- 150 a year, for a delivery drone: parcels are strapped against its underside, and odd shapes are tied on with cords from its edges.
- Datum: middle of the underside; x across the aircraft, z up.
- Parcels: 280 to 380 mm along x, up to 170 mm wide, 1.36 kg.
- Two straps, 20 mm wide, go round it at x ±114.
- Load: 35 N through the straps, and landings at 0.5 m/s.
- Two cross members carry it. Their ends meet upright faces 93.8 mm to each side in y, with M3 threads at x ±13.35, z 7.5 and 15.5.
- A deck, 400 x 174 mm, lies above it at z 25 on eight M3 posts at x ±43.4 and ±184.4, y ±42. The posts press into 4.2 mm holes.
- A lock pin lies along y above the deck, at x 0, z 33. It is pulled out over the wall at +y by a handle 32 mm wide and 12 high.
- It is handled by its ends when off the aircraft. Showers.

I want stiffness without weight, so this is a shallow pan: 1.2 mm 5052, laser-cut flat and bent up on four sides to 436 x 190 x 25 mm. The floor keeps a long parcel flat, and the long walls carry it as beams.

Each strap pulls 17.5 N about 88 mm outside the first slot. Shared by two walls with some 59 mm³ of section each, that is about 13 MPa, against a yield of 193. Landing is the harder case and is to be tested.

The low stress lets me take metal away. Ten windows, 56 x 66 mm, lighten the floor and leave strips for the posts and beside the walls. Cords drop into 32 slots in each long wall, 3 mm wide and 11.5 deep, so 13.5 mm of wall stays whole beneath them. A notch in the middle of each long wall, 41 mm wide and 4.5 deep, leaves 6.5 mm under the lock pin's handle.

The end walls are cut down over 116 mm as grips. They fold up between the long walls with 1.5 mm of relief, so the brake can bend the long sides first.

The slots stop at x ±202. One more at x ±213.75 leaves a tongue only 2.75 mm wide at each end of the long walls, right where hands go, and about 11 N across its tip bends it for good. Without it, 14.5 mm of wall stands at each end, and takes five times as much.

Edges as the laser leaves them, and square corners beside the grips, can cut hands and chafe straps and cords. So all edges are broken by 0.2 mm on the flat blank, except at the eight 4.2 mm holes, and the upper corners of the end walls and of the long walls' ends are rounded to 3 mm. The posts clinch into the metal at the edges of their holes, so that must stay whole.

CAD program (FreeCAD, mm):

```python
"""Carrier tray. Two straps hold a parcel under it; cords for odd shapes drop into the slots of its walls."""

import math
import FreeCAD as App
import Part
from FreeCAD import Vector

M3_CLEAR = 3.4
POST_D = 4.2
TRAY_W = 436
TRAY_H = 25
TRAY_Z = 123.5
TRAY_T = 1.2
TRAY_L = 190
TRAY_RELIEF = 1.5
GRIP_L = 116
CORNER_R = 3  # upper corners at the ends, where hands go
SLOT_W, SLOT_DEPTH, SLOT_FIRST, SLOT_PITCH, SLOT_COUNT, NOTCH_W, NOTCH_DEPTH = 3, 11.5, 25.75, 11.75, 16, 41, 4.5  # 14.5 of wall stays whole at each end
POST_X, POST_Y = (43.4, 184.4), 42
TRAY_WINDOW, TRAY_WINDOW_X, TRAY_WINDOW_R = (56, 66), (0, 81, 147), 8
HANGER_W = 54
HANGER_BOX = 49.5
HANGER_WALL = 4
SHOE_PLAY = 0.15
RIB_T = 1.5
RIB_Z = 135
RIB_NUT = 11
RIB_NUT_PITCH = 8
SOCKET_W = HANGER_W - 2 * HANGER_WALL
SOCKET_L = HANGER_BOX - 2 * HANGER_WALL
SHOE = (SOCKET_W - 2 * SHOE_PLAY, SOCKET_L - 2 * SHOE_PLAY)
RIB_X = SHOE[0] / 2 + RIB_T


def corners(x, y, y0=0):
    return [(sx * x, y0 + sy * y) for sx, sy in ((1, 1), (-1, 1), (-1, -1), (1, -1))]


def along_z(d, z0, z1, at):
    """Round bosses or holes at places (x, y)."""
    return [Part.makeCylinder(d / 2, z1 - z0, Vector(x, y, z0)) for x, y in at]


def along_y(d, y0, y1, at):
    """Round bosses or holes at places (x, z)."""
    return [Part.makeCylinder(d / 2, y1 - y0, Vector(x, y0, z), Vector(0, 1, 0)) for x, z in at]


def block(x0, x1, y0, y1, z0, z1):
    corner = Vector(min(x0, x1), min(y0, y1), min(z0, z1))
    return Part.makeBox(abs(x1 - x0), abs(y1 - y0), abs(z1 - z0), corner)


def rounded(w, h, r, t, at):
    """Plates of thickness t with round corners, centred at places (x, y)."""
    plate = block(-w / 2, w / 2, -h / 2, h / 2, 0, t)
    plate = plate.makeFillet(r, [e for e in plate.Edges if e.BoundBox.ZLength > t / 2])
    return [plate.translated(Vector(x, y, 0)) for x, y in at]


def channel(half, back, tips, t, r):
    """Section of a bent U, across x: half its outer width, the outside of its back, the tips of its legs."""
    cy, cz = half - t - r, back + t + r  # centre of the bends

    def line(a, b):
        return Part.LineSegment(Vector(0, *a), Vector(0, *b)).toShape()

    def arc(way, radius):
        k = radius * math.sqrt(0.5)
        return Part.Arc(
            Vector(0, way * (cy + radius), cz),
            Vector(0, way * (cy + k), cz - k),
            Vector(0, way * cy, cz - radius),
        ).toShape()

    return Part.Face(Part.Wire([
        line((-half, tips), (-half, cz)),
        arc(-1, r + t),
        line((-cy, back), (cy, back)),
        arc(1, r + t),
        line((half, cz), (half, tips)),
        line((half, tips), (half - t, tips)),
        line((half - t, tips), (half - t, cz)),
        arc(1, r),
        line((cy, back + t), (-cy, back + t)),
        arc(-1, r),
        line((t - half, cz), (t - half, tips)),
        line((t - half, tips), (-half, tips)),
    ]))


POSTS = [p for x in POST_X for p in corners(x, POST_Y)]
SLOTS_X = [side * (SLOT_FIRST + k * SLOT_PITCH) for side in (-1, 1) for k in range(SLOT_COUNT)]
SIDE_WINDOWS = [p for x in TRAY_WINDOW_X[1:] for p in corners(x, POST_Y)]
TRAY_WINDOWS = SIDE_WINDOWS + [(TRAY_WINDOW_X[0], side * POST_Y) for side in (-1, 1)]
RIB_NUTS = [(RIB_NUT, side * RIB_NUT_PITCH / 2) for side in (-1, 1)]
WALL_SCREWS = [(side * (RIB_X - x), RIB_Z - TRAY_Z + z) for side in (1, -1) for x, z in RIB_NUTS]

x, y, bend = TRAY_W / 2, TRAY_L / 2, 2 * TRAY_T
side = y - bend - TRAY_RELIEF

tray = channel(y, 0, TRAY_H, TRAY_T, TRAY_T).extrude(Vector(2 * x, 0, 0)).translated(Vector(-x, 0, 0))
for way in (-1, 1):
    tray = tray.cut(block(way * (x - bend), way * x, bend - y, y - bend, 0, TRAY_T))
ends = channel(x, 0, TRAY_H, TRAY_T, TRAY_T).extrude(Vector(2 * side, 0, 0)).translated(Vector(-side, 0, 0))
tray = tray.fuse(ends.rotated(Vector(0, 0, 0), Vector(0, 0, 1), 90)).removeSplitter()

for way in (-1, 1):
    tray = tray.cut([
        block(u - SLOT_W / 2, u + SLOT_W / 2, way * y - bend, way * y + bend, TRAY_H - SLOT_DEPTH, TRAY_H + SLOT_DEPTH)
        for u in SLOTS_X
    ])
tray = tray.cut(block(-NOTCH_W / 2, NOTCH_W / 2, -y, y, TRAY_H - NOTCH_DEPTH, TRAY_H))
tray = tray.cut(block(-x, x, -GRIP_L / 2, GRIP_L / 2, TRAY_H - SLOT_DEPTH, TRAY_H))
tray = tray.cut(rounded(*TRAY_WINDOW, TRAY_WINDOW_R, TRAY_T, TRAY_WINDOWS))
tray = tray.cut(along_z(POST_D, 0, TRAY_T, POSTS))  # posts clinch here: these edges stay as cut, all others are broken by 0.2
tray = tray.cut(along_y(M3_CLEAR, -TRAY_L, TRAY_L, WALL_SCREWS))
tray = tray.removeSplitter()

# The short top edges at the ends: four on each end wall, and one at each end of a long wall
tray = tray.makeFillet(CORNER_R, [
    e for e in tray.Edges
    if e.CenterOfMass.z > TRAY_H - 0.01 and abs(e.CenterOfMass.x) > x - TRAY_T and e.Length < 2 * TRAY_T
])

result = tray
Part.show(result)
```
